The stator of a 1.8° stepper motor is a stack of 66 sheets of equal thickness, 33 mm high, and this is the last one. Its outline is set here and the other sheets follow it. Inside turns a 35 mm rotor with 50 teeth, at a gap of 0.1 mm. Two phases of four coils each surround it, each coil with 30 turns of 0.53 mm wire and nearly 1 mm of insulation. The motor body is 56.6 mm square; M4 screws with 7 mm heads run past its corners on a 47.14 mm square, and four M3 tie screws pass at 16 and 24 mm from the centre lines. The sheet before it has pegs 1.5 mm across and 0.2 mm high, 27 mm from the axis on the diagonals. The next stack must not lock on. 10,000 a year.

Eight coils ask for eight poles. Each has six teeth spaced 7°, slightly under the rotor's 7.2°, so they don't all pull in line and the detent torque stays low.

The sheet is 0.5 mm M400-50A with an insulating coat, which limits eddy currents. It is stamped in the same progressive die as the other 65.

- **Bore:** 35.2 mm, with tooth gaps 1.4 mm wide and 0.9 mm deep.
- **Poles:** 5.5 mm wide. The slots between them open through 1.9 mm mouths, which let the winding needle in.
- **Yoke:** 3.7 mm at the flats.
- **Corners:** hollowed to clear the M4 heads. The tie screws get 3.3 mm holes with about 2 mm of steel round them.
- **Locks:** four 1.5 mm holes take the pegs of the sheet before. This sheet has no pegs of its own, so the next stack comes away freely in the die.

The model, in CadQuery:

```python
"""Stator end sheet."""

from math import cos, radians, sin
import cadquery as cq

body = 56.6
flat_half, ledge_at, recess_at, recess_r = 18.9, 26.4, 19.8, 3.5
tie_at = (16, 24)
tie_hole = 3.3
sheet_t = 0.5
poles, pole_w, gaps_per_pole = 8, 5.5, 5
yoke_flat, shoe_back, slot_mouth, slot_r = 24.6, 19.8, 1.9, 1.2
gap_w, gap_depth = 1.4, 0.9
stator_pitch = 7  # a little under the rotor's, which keeps the detent torque low
lock_d = 1.5
stator_lock_r = 27
rotor_d = 35
air_gap = 0.1
pole_angles = [360 * k / poles for k in range(poles)]
quarters = (0, 90, 180, 270)
stator_bore = rotor_d + 2 * air_gap


def polar(r, angle):
    return r * cos(radians(angle)), r * sin(radians(angle))


def turned(point, angle):
    c, s = polar(1, angle)
    return point[0] * c - point[1] * s, point[0] * s + point[1] * c


tie_points = [turned(tie_at, a) for a in quarters]
stator_locks = [polar(stator_lock_r, 45 + a) for a in quarters]


def rounded(corners):
    """A polygon of corners (x, y) or (x, y, radius)."""
    face = cq.Face.makeFromWires(cq.Wire.makePolygon([cq.Vector(*c[:2]) for c in corners], close=True))
    for r in sorted({c[2] for c in corners if len(c) == 3}):
        wanted = [cq.Vector(*c[:2]) for c in corners if c[2:] == (r,)]
        face = face.fillet2D(r, [v for v in face.Vertices() if any((v.Center() - w).Length < 1e-5 for w in wanted)])
    return face.outerWire()


def body_corners():
    """The motor's section: four flats between stepped, hollow corners that clear the mounting screws."""
    eighth = [(body / 2, flat_half, 1.2), (ledge_at, flat_half, 0.3), (ledge_at, recess_at, 0.5)]
    quarter = eighth + [(recess_at, recess_at, recess_r)] + [(y, x, r) for x, y, r in eighth[::-1]]
    return [(*turned(c, a), c[2]) for a in quarters for c in quarter]


def slot_side(inset=0.0):
    """Three corners of the winding slot that lies on +x: at the shoe, at the pole's root and on the slot's middle."""
    half = 180 / poles
    v, u = pole_w / 2 + inset, yoke_flat - inset
    shoe = (shoe_back + inset - v * sin(radians(half))) / cos(radians(half))
    return turned((shoe, v), -half), turned((u, v), -half), (u / cos(radians(half)), 0)


def mirrored(side):
    """A corner list below the x axis, closed by its mirror image."""
    return side + [(c[0], -c[1], *c[2:]) for c in side[::-1] if abs(c[1]) > 1e-9]


def slot_corners():
    shoe, root, middle = slot_side()
    return mirrored([(stator_bore / 2 - 1, -slot_mouth / 2), (shoe_back, -slot_mouth / 2, 0.3), (*shoe, slot_r), (*root, slot_r), (*middle, slot_r)])


slot_angles = [a + 180 / poles for a in pole_angles]
stator_gap_angles = [a + (k - (gaps_per_pole - 1) / 2) * stator_pitch for a in pole_angles for k in range(gaps_per_pole)]

sheet = (
    cq.Workplane("XY")
    .add(rounded(body_corners()))
    .toPending()
    .extrude(sheet_t)
    .cut(cq.Workplane("XY").circle(stator_bore / 2).extrude(sheet_t))
)

slot = cq.Workplane("XY").add(rounded(slot_corners())).toPending().extrude(sheet_t)
for a in slot_angles:
    sheet = sheet.cut(slot.rotate((0, 0, 0), (0, 0, 1), a))

gaps = [cq.Location(cq.Vector(*polar(stator_bore / 2, a), 0), cq.Vector(0, 0, 1), a) for a in stator_gap_angles]
sheet = sheet.cut(cq.Workplane("XY").pushPoints(gaps).slot2D(2 * gap_depth, gap_w).extrude(sheet_t))
sheet = sheet.cut(cq.Workplane("XY").pushPoints(tie_points).circle(tie_hole / 2).extrude(sheet_t))
sheet = sheet.cut(cq.Workplane("XY").pushPoints(stator_locks).circle(lock_d / 2).extrude(sheet_t))

result = sheet
```
